The blower that carries off edge trims stands in a sheet-metal housing on our slitter. It draws its air from inside that housing through an open inlet. With the service hatch off, a hand can get to the inlet while the wheel turns. Cover it so that fingers can't reach the wheel, and loose cables or rags aren't sucked in.

The inlet is 125 mm in diameter, in a flat ring 179 mm across. The ring has three M5 threads on a 155 mm circle. The wheel begins 17 mm behind the ring's face. In front there is 98 mm of free room.

The blower moves 520 m³/h at 3400 Pa, and the cover should cost little of that pressure. The air is dry and clean. One for each of 40 machines a year.

Fingers must stay out while 520 m³/h goes in. A flat disc with slots does this with no bends or welds. It is laser cut from 2 mm galvanised sheet, which needs no paint in dry air.

The 13 slots are 6 mm wide, with bars of 3 mm between them. ISO 13857 asks for at least 10 mm between a slot of that width and the danger; the wheel is 17 mm behind the ring's face.

Each slot is as long as the inlet is wide at that height, so the slots reach right across the opening. Together they leave about 7960 mm², 65% of the inlet. The air passes at 0.144 / 0.00796 = 18 m/s, a velocity pressure of 0.6 × 18² = about 200 Pa out of 3400.

The disc is 179 mm across, like the ring it lies on. Three 5.5 mm holes on the 155 mm circle take M5 screws.

The model, in CadQuery:

```python
"""Blower guard."""

import math
import cadquery as cq

CLEAR = {3: 3.2, 4: 4.5, 5: 5.5, 6: 6.6, 8: 9, 10: 11, 12: 13.5, 16: 17.5, 20: 22}  # clearance holes


def polar(at, radius, angle):
    return at[0] + radius * math.cos(math.radians(angle)), at[1] + radius * math.sin(math.radians(angle))


def ring_of(count, circle, start=45, at=(0, 0)):
    return [polar(at, circle / 2, start + k * 360 / count) for k in range(count)]


def row_of(count, pitch, middle=0):
    return [middle + (k - (count - 1) / 2) * pitch for k in range(count)]


SHEET = 2
BLOWER_INLET = 125  # inlet bore
BLOWER_IP_D = 155  # inlet's bolt circle, three threads M5
BLOWER_RING_D, BLOWER_RING_SCREWS = BLOWER_IP_D + 24, ring_of(3, BLOWER_IP_D, 0)
GUARD_SLOT, GUARD_PITCH = 6, 9  # in the guard on its inlet


def make_blower_guard():
    guard = (
        cq.Workplane("XY")
        .circle(BLOWER_RING_D / 2)
        .extrude(SHEET)
        .pushPoints(BLOWER_RING_SCREWS)
        .circle(CLEAR[5] / 2)
        .cutThruAll()
    )
    slots = cq.Workplane("XY")
    for y in row_of(BLOWER_INLET // GUARD_PITCH, GUARD_PITCH):
        slots = slots.moveTo(0, y).slot2D(round(math.sqrt(BLOWER_INLET**2 - 4 * y**2)), GUARD_SLOT)
    return guard.cut(slots.extrude(SHEET))


result = make_blower_guard()
```
